Three Hall latches and a thermistor hang under a small circuit board at the end of a motor winding. This part holds the board in place and keeps its 5 V circuit off the coils. Radii are from the motor axis, heights from the steel's end face, angles from the middle latch.

- Below: coated pole shoes, radius 23.6 to 24.6 mm, top at 0.4 mm. The slots between them are at least 1.25 mm wide; two are at ±15°. Coil ends rise to 2.5 mm.
- Inside: a 46 mm magnet rotor, which the latches must face.
- Latches: 4 mm wide, 1.5 mm thick, centred at radius 24.7 mm, at −30°, 0° and 30°. They reach from 5.15 mm down to 2 mm.
- Thermistor: 1.25 mm bead on two leads 1.27 mm apart, down into the slot at −15°, radius 26.4 mm.
- Board: underside at 5.2 mm, 0.8 mm thick, out to radius 28.4 mm, with a 1.3 mm half-round notch in each end at ±38°, radius 25.9 mm.
- Up to 135 °C, where the motor's drive stops; 5,000 a year.

Heat beside the winding and the need to place three latches closely point to a moulding in PPS-GF40. It is a curved tray, radius 23.7 to 28 mm, 0.7 mm clear of the rotor.

The inner wall, 0.8 mm thick and 0.74 mm at its foot, stands on the shoes and, with the outer wall, carries the board at 5.2 mm. The floor starts at 2.8 mm, just above the coil ends, and screens them from the circuit. Two keys, 1.2 mm wide at the steel's face, reach 3 mm into the slots at ±15° and fix the angle. They taper by 0.5° and have chamfered tips, so they start easily.

At each latch a 4.1 mm window opens the inner wall toward the magnets, and its back edge stands 0.06 mm behind the latch. A slot in the floor lets the thermistor through. Solid ends carry two 1.2 mm pegs that fit the board's notches.

Straight walls, windows and pegs would scrape along the tool as the part leaves it, so they have 0.5° of draft like the keys. The tool parts at the rim under the board: below it the outside narrows and the windows and slot widen, while the tray's hollow opens upward and the pegs narrow. Over the full 4.8 mm of the inner wall that moves a face by 0.04 mm, away from the rotor; the windows keep their 4.1 mm at the narrowest, at the rim.

The model, in build123d:

```python
"""Hall carrier. A tray between board and winding. It stands on the shoes, is keyed into two slot openings, and sets each latch on its slot.

Z is the motor's axis, with 0 in the middle of the steel stack; the end face, from which the brief counts heights, is at FACE. The middle latch lies on +X."""

from math import cos, radians, sin, tan
from build123d import *

TEETH = 24
TOOTH_ANGLE = 360 / TEETH
SHEET, SHEETS = 0.35, 37  # varnish adds 0.3 in all; stacked to 13 +0.4/-0.2, with a sheet more or less as the gauge runs
FACE = SHEET * SHEETS / 2
SKIN_END = 0.4
SKIN_Z = FACE + SKIN_END
BOARD_SWEEP = 38
BOARD_T = 0.8
BOARD_Z = FACE + 5.2
HALL_R = 24.7
HALL_PLACES = ((-2 * TOOTH_ANGLE, 180), (0, 0), (2 * TOOTH_ANGLE, 180))
LATCH_W = 4
LATCH_T = 1.5
PIN_PITCH = 1.27
NTC_R = 26.4
NTC_ANGLE = -TOOTH_ANGLE
NTC_D = 1.25
NTC_LEAD_D = 0.45
CARRIER_R, CARRIER_WALL, CARRIER_FLOOR_Z, CARRIER_PLAY = (23.7, 28), 0.8, FACE + 2.8, 0.05
CARRIER_END = 3  # degrees
KEY_W, KEY_L, KEY_DEPTH, KEY_TIP = 1.2, 1.8, 3, 0.3  # in the slot openings
PEG_D, PEG_R = 1.2, 25.9
DRAFT = 0.5  # on every face along the tool's pull; the tool parts at the rim, at BOARD_Z


def polar(r, angle, z=0):
    return Vector(r * cos(radians(angle)), r * sin(radians(angle)), z)


def drafted_arc(section, angle):
    """A section of (radius, level) turned so many degrees each way from the middle latch; its ends close in downward from the rim."""
    with BuildPart() as arc:
        with BuildSketch(Plane.XZ.rotated((0, 0, -angle - 1))):  # a degree over at each end, which the wedge trims
            Polygon(*section, align=None)
        revolve(axis=Axis.Z, revolution_arc=2 * (angle + 1))
        with BuildSketch(Plane.XY.offset(BOARD_Z)):
            Polygon((0, 0), polar(2 * CARRIER_R[1], -angle), polar(2 * CARRIER_R[1], angle), align=None)
        extrude(amount=SKIN_Z - BOARD_Z, taper=DRAFT, mode=Mode.INTERSECT)
    return arc.part


(inner, outer), wall, floor = CARRIER_R, CARRIER_WALL, CARRIER_FLOOR_Z
sweep_angle = BOARD_SWEEP + CARRIER_END / 2
slope = tan(radians(DRAFT))
block = drafted_arc([(inner + (BOARD_Z - SKIN_Z) * slope, SKIN_Z), (inner + wall - (floor - SKIN_Z) * slope, SKIN_Z), (inner + wall, floor),
                     (outer - (BOARD_Z - floor) * slope, floor), (outer, BOARD_Z), (inner, BOARD_Z)], sweep_angle)
lean = (BOARD_Z - floor - wall) * slope
hollow = drafted_arc([(inner + wall + lean, floor + wall), (outer - wall - lean, floor + wall), (outer - wall, BOARD_Z), (inner + wall, BOARD_Z)],
                     sweep_angle - CARRIER_END)
with BuildPart() as carrier:
    add(block)
    add(hollow, mode=Mode.SUBTRACT)
    with BuildSketch(Plane.XY.offset(floor)), PolarLocations(inner + KEY_L / 2 + CARRIER_PLAY, 2, -TOOTH_ANGLE, 2 * TOOTH_ANGLE, endpoint=True):
        Rectangle(KEY_L, KEY_W + 2 * (floor - FACE) * slope)
    extrude(amount=FACE - KEY_DEPTH - floor, taper=DRAFT)
    chamfer(carrier.edges().group_by(Axis.Z)[0], KEY_TIP)
    with Locations(*(polar(PEG_R, a, BOARD_Z) for a in (-BOARD_SWEEP, BOARD_SWEEP))):
        Cone(PEG_D / 2, PEG_D / 2 - (BOARD_T + KEY_TIP) * slope, BOARD_T + KEY_TIP, align=(Align.CENTER, Align.CENTER, Align.MIN))
    chamfer(carrier.edges().group_by(Axis.Z)[-1], KEY_TIP)
    with BuildSketch(Plane.XY.offset(BOARD_Z)):
        with Locations(*(Rot(0, 0, a) * Pos(HALL_R + LATCH_T / 2 + CARRIER_PLAY, 0) for a, _ in HALL_PLACES)):
            Rectangle(2 * LATCH_T, LATCH_W + 2 * CARRIER_PLAY, align=(Align.MAX, Align.CENTER))
    extrude(amount=FACE - BOARD_Z, taper=-DRAFT, mode=Mode.SUBTRACT)  # the windows widen downward
    for z, spread in ((floor, 2 * wall * slope), (floor + wall, 0)):
        with BuildSketch(Plane.XY.offset(z)):
            with Locations(Rot(0, 0, NTC_ANGLE) * Pos(NTC_R, 0)):
                SlotOverall(PIN_PITCH + 2 * NTC_LEAD_D + spread, NTC_D + 2 * CARRIER_PLAY + spread, rotation=90)
    loft(mode=Mode.SUBTRACT)

result = carrier.part
```
